A force-feedback glove carries its drives on a sewn leather pad on the back of the hand. This part, between the pad's two leather layers, keeps the pad flat under them. Datum: x toward the thumb, y toward the wrist, z up from the pad's top.

- Pad: x -62 to 60, y -40 to 35. The seam runs 3 mm inside its edge and must stay clear.
- Two drive seats, each 29 mm along y and 17 mm along x, stand on this part. Centres: (3.5, -3.8), square; (43.6, -2.5), turned 4.5° clockwise from above. A rigid drive case is fixed on each.
- The hand cuff is sewn under the pad at x = -28 and x = 26.5.
- Worst load: 37 N at (71, -1, 17), toward the fingers and 24° downward.
- Thickness: 2 mm at most, since the pad must stay slim.
- Needed: 1 a year.

The outer drive hangs beyond the cuff, so the sheet must reach from one cuff seam to past the far seat. It runs from x = -30 to 54 and is 63 mm wide, which leaves 3 mm to the seam at the front, rear and thumb side.

The load's downward part is 15 N, 45 mm outside the cuff seam. If the hand gave no support, the moment would be 670 N mm. On 63 × 1 mm that is 670 / 10.5 = 64 MPa. The load's forward part, 34 N, pulls 19 mm above the sheet's middle and twists the overhang with 640 N mm, which adds 3 × 640 / 63 = 30 MPa of shear. Together they make 32 + √(32² + 30²) = 76 MPa of tension, and phenolic laminate bears about 100 MPa. At 0.7 mm it would be 155 MPa, so I take 1 mm. The laminate is light, stiff and takes glue.

Under each seat I cut out 20 × 8 mm to save weight, because the drive's case bridges the opening. Corners are rounded to 3 mm outside and 2 mm inside. With everything in the outline, a laser cuts it from sheet in one go.

The model, in CadQuery:

```python
"""Pad stiffener. A rigid sheet, glued to both plies: it takes the servos' reaction, and carries the index servo out past the cuff.

The sheet is drawn with its underside at z = 0, which lies 2.5 mm below the pad's top; x and y are the pad's. The servos' frames count z from the pad's top."""

import cadquery as cq

PAD_RIGHT = 60
PAD_FRONT = -40
PAD_REAR = 35
PAD_MID = (PAD_FRONT + PAD_REAR) / 2
CORE_T = 1
STIFFENER_LEFT = -30
STIFFENER_INSET = 6
STIFFENER_R = 3
SEAT_L, SEAT_W, SEAT_R, SEAT_INSET = 29, 17, 2, 1  # under each black servo, from the stiffener up through the flap
SEAT_RIM = 4.5  # seat and stiffener are cut out within this rim for lightness, where the servo's case stiffens them
BLACK = dict(length=31, nose=6.25)

MIDDLE = dict(origin=(-6, -13, 0), yaw=0)
INDEX = dict(origin=(33.4, -11, 0), yaw=-4.5)


def seat_window():
    return (
        cq.Workplane("XY")
        .box(SEAT_W - 2 * SEAT_RIM, SEAT_L - 2 * SEAT_RIM, CORE_T, centered=(True, True, False))
        .edges("|Z")
        .fillet(SEAT_R)
    )


def seat_places():
    """On top of the pad, under the lid and case of each black servo."""
    middle = cq.Location((SEAT_INSET + SEAT_W / 2, BLACK["length"] / 2 - BLACK["nose"], 0))
    return [cq.Location(f["origin"], (0, 0, 1), f["yaw"]) * middle for f in (MIDDLE, INDEX)]


right = PAD_RIGHT - STIFFENER_INSET
stiffener = (
    cq.Workplane("XY")
    .center((STIFFENER_LEFT + right) / 2, PAD_MID)
    .rect(right - STIFFENER_LEFT, PAD_REAR - PAD_FRONT - 2 * STIFFENER_INSET)
    .extrude(CORE_T)
    .edges("|Z")
    .fillet(STIFFENER_R)
)
for place in seat_places():
    stiffener = stiffener.cut(cq.Workplane(obj=seat_window().val().moved(place)))

result = stiffener
```
